We need a one-way valve leaf for the outlet of a vane vacuum pump. One leaf serves two round ports of 14 mm, 20 mm apart, in a flat milled floor. Two M5 screws hold it, also 20 mm apart, on a line 29 mm from the port centres. The next leaf's ports follow at the same 20 mm pitch.

A rigid stop lies on top. It is flat to 4 mm past the screw line, then curves away at a radius of 102 mm and leaves 2.9 mm over the port centres. The leaf must open by itself just above outlet pressure and return by its own stiffness, 71 times a second. Shut, it bears 1.6 bar over each port. It runs in hot mineral oil at up to 105 °C. We build 800 a year.

The leaf has to bend millions of times, so I keep its stress low by making it thin: 0.3 mm of hard 301 strip. Rolled onto the stop, it strains 0.15 / 102 = 0.15%, about 284 MPa. Shut over a 14 mm port, a disc of that thickness sees 1.24 x 0.16 x 7² / 0.3² = 108 MPa.

Each port gets its own finger, 12 mm wide, ending in an 18 mm pad. The pad laps the port by 2 mm all round and leaves 2 mm to its neighbour. A common heel joins the two fingers and takes both screws in 5.5 mm holes, so the leaf can't turn.

The root between the fingers has 3.5 mm radii and lies under the flat of the stop, where nothing bends. The outline is laser cut, then tumbled until the melted edge is gone, because a crack would start there.

The model, in FreeCAD:

```python
"""Exhaust reed. The fingers' round roots lie under the flat of the stop, where they don't bend."""

import math

import FreeCAD as App
import Part
from FreeCAD import Vector

CLEAR = {5: 5.5, 6: 6.6, 8: 9}  # holes for screws
PORT_Y = -12
REED_Y = 17
REED_T = 0.3
REED_HEEL = 5
FINGER_W = 12
FINGER_D = 18
FINGERS_AT = (-10, 10)

left, right = FINGERS_AT
half = FINGER_W / 2
tip_y = PORT_Y - REED_Y
neck_y = tip_y + math.sqrt((FINGER_D / 2) ** 2 - half ** 2)  # where the round tips meet the fingers' sides

tips = [
    Part.Arc(
        Vector(x - half, neck_y, 0),
        Vector(x, tip_y - FINGER_D / 2, 0),
        Vector(x + half, neck_y, 0),
    ).toShape()
    for x in FINGERS_AT
]
gap = Part.makePolygon([
    Vector(left + half, neck_y, 0),
    Vector(left + half, 0, 0),
    Vector(right - half, 0, 0),
    Vector(right - half, neck_y, 0),
])
heel = Part.makePolygon([
    Vector(right + half, neck_y, 0),
    Vector(right + half, REED_HEEL, 0),
    Vector(left - half, REED_HEEL, 0),
    Vector(left - half, neck_y, 0),
])
comb = Part.Wire([tips[0]] + gap.Edges + [tips[1]] + heel.Edges)
reed = Part.Face(comb).extrude(Vector(0, 0, REED_T))

corners = [e for e in reed.Edges
           if e.BoundBox.ZLength > REED_T / 2 and e.CenterOfMass.y > tip_y + 1]
reed = reed.makeFillet(3.5, corners)

for x in FINGERS_AT:
    reed = reed.cut(Part.makeCylinder(CLEAR[5] / 2, REED_T + 2, Vector(x, 0, -1)))

result = reed
Part.show(result)
```
